- Rear plate of a small gear case that raises a toy's dart launcher. It holds two axles and stands the whole case on the turret's floor.
- Datum: the turret's middle; x to its left, z ahead, y = 0 on top of the floor posts.
- Floor posts: 4.7 mm across, at x = −15.8, z = 25.8 and 31.2, for 2.2 mm screws from above.
- Gear case: open rear at z = 36.8, x −30.8 to 9.5, y 7.5 to 32. Screws at (5.2, 29.4) and (−26, 10.4), from behind.
- Axles: 2 mm steel, at x = −16.5 and −4, y = 19.7. The first wheel's rear face runs at z = 37.1.
- Two 0.9 mm leads come out at (6.9, 13) and run on rearward, up and to the right.
- A motor bracket lies beyond x = −21 behind the plate, from y = 3.9 to 5.9. Behind z = 23 it reaches in to x = −13.6.
- Load: 0.11 N·m about z, and 14 N on an axle.
- 100,000 yearly.

The axles are the critical job: one of them has no support at its far end. Each stands in a boss 3.5 mm long, through a plate that is itself only 1.5 mm thick. The 1.97 mm holes grip the knurled pins. The bosses end at z = 37.0, so the first wheel runs 0.1 mm clear of them.

The case stands ahead of its posts, so a foot, 8.8 mm wide and 1.9 mm thick, reaches back over both. Alone it would flex at the corner. Two 1.6 mm gussets tie its edges to the plate and rise about 16 mm. They also stay inside x = −21 and ahead of z = 23, clear of the bracket.

It is moulded in ABS. The plate, bosses and gussets all draw along z; only the foot's two holes need side cores.

A slot open to the left edge lets the soldered leads be laid in instead of threaded.

The part in CadQuery (millimetres):

```python
"""Elevator back. Carries the axles, and stands on two posts of the turret's floor with a foot between gussets.
Drawn with the top of those posts at y = 135.6."""

import cadquery as cq

DEEP_DRAFT = 0.55       # foot and gussets
GRIP = 0.03             # seat of a knurled pin; the knurl stands 0.2 over the shank
CLEAR = 2.4
BOSS = 4.6
AXLE_D = 2
FINE = 0.5
PINION_Z = 10
WHEEL_Z = 40
STAGE = FINE * (PINION_Z + WHEEL_Z) / 2
WHEEL_T = 2.3
PLANE_STEP = 2.7
FIRST_PLANE = 2.0
MOUNT_T = 1.5
SEAM_Z = 143
LIFT_MOTOR, LIFT_FACE = (-4, 155.3), 52.2
CASE = [(9.5, 143.05), (9.5, 167.6, 5), (-30.8, 167.6, 9), (-30.8, 143.05)]
CASE_BACK = 36.8
NOSE_SCREWS = [(5.2, 165), (-17.9, 151)]
CASE_SCREWS = [NOSE_SCREWS[0], (-26, 146)]
CASE_FEET, FOOT_Z, FOOT_T, FOOT_W = [(31.2, -15.8), (25.8, -15.8)], 135.6, 1.8, 8.8
CASE_LEADS, CASE_BOSS = (6.9, 148.6), 1.8

LEVER_AT = (LIFT_MOTOR[0] - STAGE, LIFT_MOTOR[1])
LEVER_Z = LIFT_FACE - FIRST_PLANE - 4 * PLANE_STEP - WHEEL_T

back, (heel, y), half = CASE_BACK - MOUNT_T, CASE_FEET[1], FOOT_W / 2
heel -= 2.5


def drafted_block(x, width, y0, y1):
    """A block centred on x, from the plate to the heel, narrowing toward the heel."""
    return (
        cq.Workplane("XY", origin=(x, (y0 + y1) / 2, back))
        .workplane(invert=True)
        .rect(width, y1 - y0)
        .extrude(back - heel, taper=DEEP_DRAFT)
    )


# Plate, with a tab down to the foot
plate = (
    cq.Workplane("XY", origin=(0, 0, back))
    .polyline([p[:2] for p in CASE])
    .close()
    .extrude(MOUNT_T)
    .edges("|Z and >X and >Y")
    .fillet(CASE[1][2])
    .edges("|Z and <X and >Y")
    .fillet(CASE[2][2])
)
tab = (
    cq.Workplane("XY", origin=(y, FOOT_Z, back))
    .rect(FOOT_W + 0.2, 2 * (SEAM_Z + 1 - FOOT_Z))
    .extrude(MOUNT_T)
    .intersect(
        cq.Workplane("XY", origin=(y, FOOT_Z, back))
        .box(2 * FOOT_W, 20, MOUNT_T, centered=(True, False, False))
    )
)
plate = plate.union(tab)

# Foot between gussets
plate = plate.union(drafted_block(y, FOOT_W, FOOT_Z, FOOT_Z + FOOT_T + 0.1))
gusset = (
    cq.Workplane("YZ")
    .polyline([
        (FOOT_Z - 1, back + 1),
        (FOOT_Z - 1, heel),
        (FOOT_Z + FOOT_T + 0.5, heel),
        (SEAM_Z + 9, back),
        (SEAM_Z + 9, back + 1),
    ])
    .close()
    .extrude(-30)
)
for way in (1, -1):
    rib = drafted_block(y + way * (half - 0.8), 1.6, FOOT_Z, SEAM_Z + 10)
    plate = plate.union(rib.intersect(gusset))

# Axle bosses
plate = plate.union(
    cq.Workplane("XY", origin=(0, 0, back - CASE_BOSS))
    .pushPoints([LEVER_AT, LIFT_MOTOR])
    .circle(BOSS / 2)
    .extrude(LEVER_Z - 0.1 - (back - CASE_BOSS))
)

# Holes for the posts, axles and screws, and the way out for the leads
result = (
    plate
    .copyWorkplane(cq.Workplane("XZ", origin=(0, FOOT_Z, 0)))
    .pushPoints([(v, u) for u, v in CASE_FEET])
    .circle(CLEAR / 2)
    .cutThruAll()
    .copyWorkplane(cq.Workplane("XY", origin=(0, 0, CASE_BACK)))
    .pushPoints([LEVER_AT, LIFT_MOTOR])
    .circle((AXLE_D - GRIP) / 2)
    .cutThruAll()
    .copyWorkplane(cq.Workplane("XY", origin=(0, 0, CASE_BACK)))
    .pushPoints(CASE_SCREWS)
    .circle(CLEAR / 2)
    .cutThruAll()
    .copyWorkplane(cq.Workplane("XY", origin=(0, 0, CASE_BACK)))
    .center((CASE_LEADS[0] + CASE[0][0] + 2) / 2, CASE_LEADS[1])
    .slot2D(CASE[0][0] + 2 - CASE_LEADS[0] + 2.6, 2.6)
    .cutThruAll()
)
```
